Carrier for the stamp's rubber, 12,000 a year. Datum: axis of the 4 mm axle it turns on, mid-width, rubber up.

- Rubber and backing, 66.7 × 31.8 mm and 3.5 mm thick together, end 12 mm above the axis.
- A fixed 4 mm pin at each side turns it over; pin and axle stay 6.9 to 21.6 mm apart. Spacers end at x ±34.4, and the pins' heads begin at ±32.6.
- At rest, fixed ledges begin 8.6 mm up, with tips at x ±34.4, y ±4.6 to ±11.4. The carrier must rise 1.5 mm past them on a thin ink pad, even when shifted 0.3 mm sideways.
- It prints between rods whose inner edges are at y ±20.
- 80 N must print evenly. At worst 200 N acts on one long edge, which puts 82 N on each pin, 19.5 mm from the axis.

Even printing asks for stiffness, low weight asks for thin sheet: 1.2 mm S355, pierced and folded in a progressive die, nickel-plated. Flat, it would sag about 0.3 mm at 80 N; flanges 5 mm deep along front and rear bring that to 0.02 mm.

The face lies 8.5 mm above the axle and measures 68.2 × 33 mm, so it passes between the rods with 3.5 mm each side.

An ear folded down at each end has the axle hole and a 4.2 mm fork, open at the end. The ears reach 24 mm, past the pins' farthest position. Under the edge load one prong, 4.4 mm wide, sees 82 × 13.2/3.87 = 280 MPa, below the 355 MPa yield.

Beside the ears the ends are cut back 0.75 mm. Uncut and shifted sideways, they would touch the ledges. Reliefs free the ear bends.

CAD program (CadQuery, mm):

```python
"""Die plate. Origin on the axle. Flanges at front and rear keep the face flat."""

import cadquery as cq

PRINT_W = 66.7
RUBBER_T, MOUNT_T = 2, 1.5
AXLE_D = 4
FACE = 12  # axle to rubber face
PLAY = 0.2  # of pins in punched holes and slots
SLOT_W = AXLE_D + PLAY
RELIEF, CORNER_R = 1.5, 1
LEDGE_Y = 8
LEDGE_L = 10
PIN_D = 4
DIE_T, DIE_R, DIE_X, DIE_Y, DIE_FLANGE = 1.2, 1, 34.1, 16.5, 5
DIE_TOP = FACE - RUBBER_T - MOUNT_T
DIE_NECK = DIE_X - DIE_T - DIE_R - RELIEF / 2  # centre of the reliefs' round ends
DIE_NOTCH = (2 * LEDGE_Y + LEDGE_L, 2 * DIE_X - PRINT_W)  # the ends are cut back to the imprint where they pass the fixed ledges
EAR_W, EAR_L, FORK_ROOT = 13, 24, 6.3


def channel(plane, half, top, bottom, t, r):
    """Section of a sheet that is folded down at both sides."""
    flat = half - t - r  # the bends start here
    bend = top - t - r  # and end here
    return (
        cq.Workplane(plane)
        .moveTo(half - t, bottom)
        .lineTo(half, bottom)
        .lineTo(half, bend)
        .tangentArcPoint((flat, top), relative=False)
        .lineTo(-flat, top)
        .tangentArcPoint((-half, bend), relative=False)
        .lineTo(-half, bottom)
        .lineTo(-half + t, bottom)
        .lineTo(-half + t, bend)
        .tangentArcPoint((-flat, top - t), relative=False)
        .lineTo(flat, top - t)
        .tangentArcPoint((half - t, bend), relative=False)
        .close()
    )


def die_ears():
    """Forked ears about the axle, joined by a strip of the die plate's top."""
    openings = (
        cq.Workplane("YZ")
        .moveTo(0, -EAR_L)
        .slot2D(2 * (EAR_L - FORK_ROOT) + PIN_D + PLAY, PIN_D + PLAY, 90)
        .moveTo(0, 0)
        .circle(SLOT_W / 2)
        .extrude(DIE_X, both=True)
    )
    return (
        channel("XZ", DIE_X, DIE_TOP, -EAR_L, DIE_T, DIE_R)
        .extrude(EAR_W / 2, both=True)
        .cut(openings)
        .edges("|X")
        .edges("<Z")
        .fillet(1.8)
    )


die = (
    channel("YZ", DIE_Y, DIE_TOP, DIE_TOP - DIE_FLANGE, DIE_T, DIE_R)
    .extrude(DIE_X, both=True)
    .edges("|Y")
    .edges("<Z")
    .fillet(CORNER_R)
)
ends = [(-DIE_X, 0), (DIE_X, 0)]
die = (
    die.copyWorkplane(cq.Workplane("XY", origin=(0, 0, DIE_TOP)))
    .rarray(2 * DIE_X, EAR_W + RELIEF, 2, 2)
    .slot2D(2 * (DIE_X - DIE_NECK) + RELIEF, RELIEF)
    .cutBlind(-DIE_T)
    .pushPoints(ends)
    .rect(2 * (DIE_T + DIE_R), EAR_W + RELIEF)
    .cutBlind(-DIE_T)
    .pushPoints(ends)
    .slot2D(*DIE_NOTCH, 90)
    .cutBlind(-DIE_T)
)

result = die.union(die_ears())
```
